A steel band round a transformer yoke is pulled tight by a nut at its front end. The nut needs something to bear on: that is this part, fixed to the flange of a steel clamp channel.

- The band's M16 stud runs square to the part, with its axis 22.5 mm from the flange's outer face.
- An insulating bush surrounds the stud. Its body is 19.6 mm in diameter and 12 long, and must pass right through; its 32 mm flange lies on the part's outer face.
- The nut presses on that flange with 5 kN, along the stud, toward the yoke.

The load is steady, the air dry and warm. Eight per transformer and 300 transformers make 2400 a year.

The nut tries to fold the lug over at its foot: 5000 N × 22.5 mm = 112 N m. A plate 38 wide and 12 thick has 912 mm³ there, so the stress is 123 MPa, about half the yield of S235. The 12 mm also matches the bush's body.

The outline is a 19 mm radius round the eye, running straight down to a foot of the same width. That radius gives the bush's 32 mm flange a full seat, with 3 mm over all round, and leaves 9 mm of steel beside the hole. The hole is 20 mm, 0.4 larger than the bush.

With no bend or machined face, it is simply laser-cut from plate, tumbled to take off the burrs, welded to the clamp by its straight foot and painted with it.

The model, in build123d:

```python
"""Band lug."""

from build123d import *

CHANNEL_H = 140
CORE_STEPS = [(170, 108), (160, 122), (130, 133), (110, 137), (90, 141)]
(CORE_W, MAIN_PACKET_Y), CORE_Y, SHEET_T = CORE_STEPS[0], CORE_STEPS[-1][1], 0.27
BAND_T = 3
BAND_LINER_T = 6
BAND_Z = CORE_W / 2 + BAND_LINER_T + BAND_T / 2  # from the yoke's axis
LUG_R, LUG_HOLE, LUG_T = 19, 20, 12


def lug(foot, eye_height, radius, hole, thickness):
    """A plate with a round head about the origin, and its foot toward -y."""
    with BuildPart() as plate:
        with BuildSketch():
            with BuildLine():
                Polyline((-radius, 0), (-foot / 2, -eye_height), (foot / 2, -eye_height), (radius, 0))
                CenterArc((0, 0), radius, 0, 180)
            make_face()
            Circle(hole / 2, mode=Mode.SUBTRACT)
        extrude(amount=thickness)
    return plate.part


hole = LUG_HOLE

result = lug(2 * LUG_R, BAND_Z - CHANNEL_H / 2, LUG_R, hole, LUG_T)
```
